- Spaces a gearbox's seat plate below a machine bed, one of four.
- Datum: underside of the bed, on the axis of an M8 thread in it.
- Seat plate: aluminium, 8 mm thick, with a 9 mm hole; its upper face lies 36 mm below the datum.
- An M8 × 60 screw passes up through the seat plate into the bed and clamps with about 17 kN.
- Nearest neighbour: a cable anchor under the bed, 9.2 mm from the axis.
- The gearbox's torque, up to 19 N m over all four, must not shift the plate.
- Closed base, indoors.
- 1200 needed each year.

The clamp force, not the gearbox, loads this spacer. Its ends must be square and its length repeatable, or the seat plate tilts against the shaft. I turn it from free-cutting steel bar: drilled, parted off, then faced to 36 mm.

The 9 mm bore clears the M8 screw. An outside diameter of 16 mm, with 0.5 mm chamfers, leaves 113 mm² at each end. The 17 kN clamp force then presses on the aluminium plate with 150 MPa, which a hard alloy such as 6061-T6 bears. It also leaves just over 1 mm to the cable anchor.

The torque is carried by friction under the clamped ends, so there is no need for a shoulder or dowel. The steel is zinc plated.

The model, in OpenSCAD:

```openscad
// Pillar. z = 0 is the end on the seat plate; the brief's datum, the bed's underside, lies at z = 36.

$fn = 96;

PILLAR_D = 16;
PILLAR_H = 36;
CLEAR_M8 = 9;  // ISO 273
CHAMFER = 0.5;
eps = 0.01;

module disc(diameter, z0, z1) {
    translate([0, 0, z0])
        cylinder(d = diameter, h = z1 - z0);
}

// A round piece with both end rims chamfered.
module chamfered_disc(diameter, height, c) {
    r = diameter / 2;
    rotate_extrude()
        polygon([
            [0, 0],
            [r - c, 0],
            [r, c],
            [r, height - c],
            [r - c, height],
            [0, height]
        ]);
}

difference() {
    chamfered_disc(PILLAR_D, PILLAR_H, CHAMFER);
    disc(CLEAR_M8, -eps, PILLAR_H + eps);
}
```
